Background: a towing robot's arm ends in a vertical bar, folded from 4 mm steel into a channel with lips. The bar hangs from a head made of two cheeks. This part joins the two at the bar's top.

- Inside, the bar measures 124 mm across and 46 mm front to back, with 4 mm corner radii.
- The head's cheeks are 4 mm thick, their middles 50 mm to each side. They and a plate between them stand on this part, welded to it. The cheeks also run 160 mm down the bar's front, welded to its web.
- The cart's pull of 400 N acts 374 mm below: 150 Nm. Take all of it through the cheeks' 44 mm depth on this part.
- If the robot pulls sideways at a blocked cart, the bar is twisted with 400 N × 0.6 m = 240 Nm, through an axle in its side walls 385 mm below its top.
- A 5 mm cable passes down in a grommet for an 18 mm hole, 26 mm right of the middle.
- 300 a year.

An open channel twists easily unless its end is held flat, so the cap is a solid plate that fills the bar but for a little play: 123.4 × 45.4 mm with 4 mm corners like those of the folds. It can be welded to the bar's web, sides and lips, above and below. At the full 124 × 46 mm it would have no play, and a folded bar varies by some tenths, so it would jam in the tighter ones. So it has 0.3 mm of play all round, which the welds bridge.

Thickness follows from the pull. 150 Nm over 44 mm is 3.4 kN, or 1.7 kN at the rear of each cheek, and the cheeks stand 12 mm in from the bar's walls. That bends the cap with 20 Nm. If half its depth works, 22.7 × 8² / 6 = 242 mm³ gives 84 MPa. A 4 mm plate would see four times that, beyond the yield of S235. So it is 8 mm.

The twist pushes the bar's side walls opposite ways, each with 240 Nm / 128 mm = 1.9 kN at the axle, and tilts them. The cap alone could not hold them against that, but the cheeks' run down the bar's front does. If 100 mm of it works, the cap takes 1.9 × 285 / 100 = 5.4 kN a side, in the plate's own plane. Over 45.4 × 8 mm that is 15 MPa, so the twist adds little.

The 18 mm cable hole sits between the cheeks, near mid-depth, away from the welds. The blank is laser cut and tumbled, which rounds the hole's edge for the grommet.

The model, in OpenSCAD:

```openscad
// Bar cap. Measured from the head's upper pin, in the middle: x to the left, y to the rear, z up.
// The cap's top lies 75 below the pin, its front edge 24.3 behind it.

$fn = 96;

PORT_X = -26;
PORT_D = 18;
BAR_X = 66;
BAR_Y = [20, 74];
BAR_Z = [-472, -75];
BAR_T = 4;
CAP_T = 8;  // the cart twists the bar in every turn; the cap is welded above and below, and leads that twist into the head
CAP_PLAY = 0.3;  // all round, so that the cap enters a bar that is folded some tenths tight; the welds bridge it
CAP_PORT = [PORT_X, 42];
eps = 0.01;

// A rectangle from x[0] to x[1] and y[0] to y[1], with corners of radius r.
module rect(x, y, r) {
    offset(r = r)
        translate([x[0] + r, y[0] + r])
            square([x[1] - x[0] - 2 * r, y[1] - y[0] - 2 * r]);
}

module bar_cap() {
    inset = BAR_T + CAP_PLAY;
    translate([0, 0, BAR_Z[1] - CAP_T])
        difference() {
            linear_extrude(CAP_T)
                rect([-BAR_X + inset, BAR_X - inset], [BAR_Y[0] + inset, BAR_Y[1] - inset], BAR_T);
            translate([CAP_PORT[0], CAP_PORT[1], -eps])
                cylinder(d = PORT_D, h = CAP_T + 2 * eps);
        }
}

bar_cap();
```
